- Front cover of a C19 mains connector. It enters the equipment's inlet, and hides the contacts and a small lock.
- Datum: centre of the front face, z toward the cord.
- Inlet: cavity 29 x 21 mm, 20 mm deep; the standard face is 28 x 20 mm. Pins 6 x 2 mm at (-6.5, -4), (6.5, -4) and (0, 4), up to 70 °C.
- It goes on from the front, before the collar, over a contact carrier 25 x 17 mm at its front, z = 7.6, widening 0.6° a side. Barbs 8 mm wide stand 0.6 mm proud on both broad sides, with square backs at z = 26.
- A slider inside rests on the front wall at z = 1.6, pushed by about 4 N. Its 6 mm high tabs pass out through both narrow sides from z = 23 back, and travel 3 mm.
- A collar slides outside, behind z = 20.5. The grip starts at z = 37.
- 200,000 a year; two side slides at most in the mould.

This is a thin cover that must keep its size beside warm pins, so I mould it in PBT-GF30 V0. It carries none of the cord's pull.

The outside is 28 x 20 mm at z = 20.5 and a little smaller in front, from 0.6° of draft. The bore has the same draft, which keeps the walls an even 1.3 mm. The front is 1.6 mm thick. Its three slots are 6.5 x 2.5 mm, with 0.3 mm lead-ins to guide the pins.

The slots for the tabs are 6.4 mm high and run out through the rear edge. The nose can therefore pass over the tabs during assembly, and the mould forms these slots without slides.

That leaves the two slides for the windows in the broad walls. They are 8.4 mm wide and snap over the barbs. The collar then lies close round these walls and stops them spreading.

The model, in FreeCAD:

```python
"""Nose. A cover that snaps over carrier and lock; the collar then keeps it from opening."""

from math import radians, tan
import FreeCAD as App
import Part
from FreeCAD import Vector

DRAFT = 0.6
PLAY = 0.2
SEAT_PLAY = 0.1
PIN_W = 6
PIN_T = 2
PIN_PITCH = 13
EARTH_OFFSET = 8
POLES = [(-PIN_PITCH / 2, -EARTH_OFFSET / 2), (PIN_PITCH / 2, -EARTH_OFFSET / 2), (0, EARTH_OFFSET / 2)]
NOSE, NOSE_FREE, NOSE_L, EDGE = (28, 20, 4), 20.5, 37, 0.6
SLOT, LEAD_IN = (PIN_W + 0.5, PIN_T + 0.5, 0.2), 0.3
BORE, FACE_T = (25, 17, 2.5), 1.6
SLIDER_H = 6
TAB_FROM = 23
TRACK_H = SLIDER_H + 2 * PLAY
FOLD_BACK = 23.4
CAP_FRONT = FOLD_BACK + SEAT_PLAY
CAP_BACK = 26
BARB_W = 8


def grown(outline, by):
    """The outline, offset all round."""
    return outline[0] + 2 * by, outline[1] + 2 * by, outline[2] + by


def rounded(outline, z):
    """A wire of the outline at height z: width, height and corner radius."""
    width, height, radius = outline
    x, y = width / 2 - radius, height / 2 - radius
    corners = [(x, y, 0), (-x, y, 90), (-x, -y, 180), (x, -y, 270)]
    arcs = [Part.makeCircle(radius, Vector(cx, cy, z), Vector(0, 0, 1), a, a + 90) for cx, cy, a in corners]
    edges = []
    for arc, following in zip(arcs, arcs[1:] + arcs[:1]):
        edges += [arc, Part.makeLine(arc.Vertexes[-1].Point, following.Vertexes[0].Point)]
    return Part.Wire(edges)


def drafted(outline, at, narrow, wide):
    """A prism that widens with draft from z = narrow to z = wide, and has this outline at z = at."""
    ends = [rounded(grown(outline, tan(radians(DRAFT)) * (z - at)), z) for z in (narrow, wide)]
    return Part.makeLoft(ends, True, True)


nose = drafted(NOSE, NOSE_FREE, 0, NOSE_L)
front = min(nose.Faces, key=lambda face: face.CenterOfMass.z)
nose = nose.makeFillet(EDGE, front.Edges)
nose = nose.cut(drafted(BORE, 0, FACE_T, NOSE_L))

slot = drafted(SLOT, LEAD_IN, LEAD_IN, FACE_T)
lead_in = Part.makeLoft([rounded(grown(SLOT, LEAD_IN), 0), rounded(SLOT, LEAD_IN)], True, True)
for x, y in POLES:
    nose = nose.cut(slot.translated(Vector(x, y, 0)))
    nose = nose.cut(lead_in.translated(Vector(x, y, 0)))  # the slots' lead-ins

nose = nose.cut(drafted((2 * NOSE[0], TRACK_H, PLAY), TAB_FROM, TAB_FROM - PLAY, NOSE_L))  # slots for the tabs
nose = nose.cut(  # windows for the carrier's barbs
    Part.makeBox(
        BARB_W + 2 * PLAY,
        2 * NOSE[1],
        CAP_BACK - CAP_FRONT + PLAY,
        Vector(-BARB_W / 2 - PLAY, -NOSE[1], CAP_FRONT - PLAY / 2),
    )
)

result = nose
Part.show(result)
```
